A steering actuator pushes a rocket engine from the tip of a tripod of tubes, and this fitting joins the two. Datum is the centre of its M12 bolt, with x outward and z up. The actuator's ball is 26 mm wide; the eye around it is 44 mm in diameter and 18 wide, and tilts by up to 10°. The actuator rises from the bolt, leaning 10° inward, and loads it with 6 kN, or 9 kN at peak, either way. Three 32 mm aluminium tubes are welded on. Two meet a vertical face at x = −35, 21 mm to either side and 52 below the bolt. The third meets a level face at z = −75, x = −4, at 50° from vertical. Four fittings a year.

The tubes size this fitting, not the bolt. The side tubes reach almost 38 mm from the middle, so the block is 80 mm wide. The lower tube meets its face at a slant, which stretches its footprint to 49 mm; a base 65 mm long holds it with room for the weld.

The 26 mm slot takes the ball. Its floor is 28 mm below the bolt, 6 clear of the eye, and still 8 above the side tubes. The slot is open at the top and both ends, so the actuator can lean and swing. That leaves lugs 27 mm thick: at 9 kN the bolt presses on each with 4,500 / (27 × 12) = 14 MPa. 6061-T6 carries that and welds to the tubes. For four a year I mill it from a block and drill both lugs in line, at 12.2 mm.

The part in CadQuery (millimetres):

```python
"""Clevis. Drawn about its bolt: x outward, z up."""

import cadquery as cq

EYE_GAP = 26
CLEVIS_W = 80

CLEVIS_IN, CLEVIS_LOW = -35, -75


def slab(x0, x1, y0, y1, z0, z1):
    return cq.Workplane("XY").box(x1 - x0, y1 - y0, z1 - z0, centered=False).translate((x0, y0, z0))


clevis = (
    slab(CLEVIS_IN, 30, -CLEVIS_W / 2, CLEVIS_W / 2, CLEVIS_LOW, 24)
    .cut(slab(CLEVIS_IN, 30, -EYE_GAP / 2, EYE_GAP / 2, -28, 24))
    .cut(cq.Workplane("XZ").circle(12.2 / 2).extrude(CLEVIS_W / 2, both=True))
)

result = clevis
```
